At each driven joint of a leg exoskeleton, this piece holds the outer ring of a crossed-roller bearing between a flat torque spring and the limb's link. Take the link's face as datum. The bearing starts there: 66 mm outside, 8 mm wide, its outer ring 57.1 mm inside. The spring's rim lies 11 mm from the datum.

Eight M5 screws on a 78 mm circle pass from link to spring, and two 5 mm dowels on the same circle, 90° apart, must stay in this piece and clock both neighbours. The spring flexes between diameters of 38 and 71 mm and mustn't be touched there. A magnetic scale ring with an 87 mm bore fits round the outside at the spring's end. The joint passes 100 N m of torque and up to 210 N m of side moment. At a hip the side moment is 380 N m, but a second such ring, let into the link against this one, shares it. We build 360 a year.

The scale ring sets the outside at 87 mm and the gap sets the thickness at 11 mm, so what is left to settle is how the bearing sits.

A 66 mm seat, 8 mm deep, puts the ring flush with the datum, where the link closes it, at a hip through the second ring. Behind it a shoulder is bored to 61 mm, so it touches only the outer ring. On the spring's side a 71 mm recess, 0.5 mm deep, keeps the shoulder off the flexing arms and still leaves it 2.5 mm thick.

The screw holes leave 3.25 mm of metal toward the seat and 1.75 mm outside. With walls that thin I choose 7075. The torque itself is mild: 100 / (8 × 0.039) = 320 N at each screw.

It is milled from plate, the seat bored to fit. The dowel holes are reamed to 4.97 mm for a press fit and lie midway between screws. It is then anodised with the seat and the dowel holes masked, as the film would narrow them by about 0.01 mm.

The model, in CadQuery:

```python
"""Output hub. Holds the bearing's outer ring between the spring's rim and the link.

The link's face, the datum, is at z = -24; the spring lies toward +z.
"""

import math
import cadquery as cq


def polar(r, angle):
    return r * math.cos(math.radians(angle)), r * math.sin(math.radians(angle))


def bolt_circle(d, count, first=0):
    return [polar(d / 2, first + 360 * k / count) for k in range(count)]


CLEARANCE = {2.5: 2.9, 3: 3.4, 4: 4.5, 5: 5.5, 6: 6.6, 8: 9, 10: 11}
PRESS_HOLE = {5: 4.97, 6: 5.97, 8: 7.97, 10: 9.96}
SPRING_Z = (-13, -1)
LINK_Z = (-34, -24)
SPRING_GAP = 0.5
SPRING_ARMS_D = (38, 71)  # between these the spring's faces are free
OUTPUT_BEARING, BEARING_SHOULDERS = (50, 66, 8), (54, 61)  # crossed-roller ring CRBS 508 V
HUB_Z = (LINK_Z[1], SPRING_Z[0])
HUB_R = 43.5
RIM_R = 39
RIM_DOWEL_D = 5
RIM_HOLES, RIM_DOWELS = bolt_circle(2 * RIM_R, 8, 22.5), [polar(RIM_R, -45), polar(RIM_R, 45)]  # the dowels clock spring and link

t = HUB_Z[1] - HUB_Z[0]
link_face = cq.Workplane("XY", origin=(0, 0, HUB_Z[0]))
spring_face = cq.Workplane("XY", origin=(0, 0, HUB_Z[1]))

# ring with the bearing's seat, chamfered at its mouth
part = (
    link_face
    .circle(HUB_R)
    .circle(BEARING_SHOULDERS[1] / 2)
    .extrude(t)
    .copyWorkplane(link_face)
    .circle(OUTPUT_BEARING[1] / 2)
    .cutBlind(OUTPUT_BEARING[2])
    .faces("<Z")
    .edges(cq.selectors.RadiusNthSelector(0))
    .chamfer(0.4)
)

# spring's gap, screw holes and dowel holes
result = (
    part
    .copyWorkplane(spring_face)
    .circle(SPRING_ARMS_D[1] / 2)
    .cutBlind(-SPRING_GAP)
    .copyWorkplane(spring_face)
    .pushPoints(RIM_HOLES)
    .hole(CLEARANCE[5])
    .copyWorkplane(spring_face)
    .pushPoints(RIM_DOWELS)
    .hole(PRESS_HOLE[RIM_DOWEL_D])
)
```
